A drone's 1 kg battery lies across two flat plastic beams, tied down by an elastic cord, and it mustn't slide or chafe there. Design the piece that goes between battery and beam, one on each. The beams' tops are 16 mm wide and 46 mm long between the side walls. At full thrust the battery presses down with 53 N in all. The craft stands in sun and dust at up to 35 °C, and 1,000 pieces are needed a year.

Grip and resistance to sunlight matter here, and strength hardly does: 27 N on 44 x 12 mm is about 0.05 MPa. EPDM rubber gives both.

I cut the pad by laser from self-adhesive sheet, 2 mm thick, so it needs no tool and sticks straight onto the beam. At 12 mm wide it leaves 2 mm of beam free on each side, so a pad that is stuck on slightly askew still doesn't overhang. The corners have a 1 mm radius, as sharp ones start to peel first.

CAD program (build123d, mm):

```python
"""Battery pad."""

from build123d import *

BATTERY_PAD = (44, 12, 2)

with BuildPart() as pad:
    with BuildSketch():
        RectangleRounded(*BATTERY_PAD[:2], 1)
    extrude(amount=BATTERY_PAD[2])

result = pad.part
```
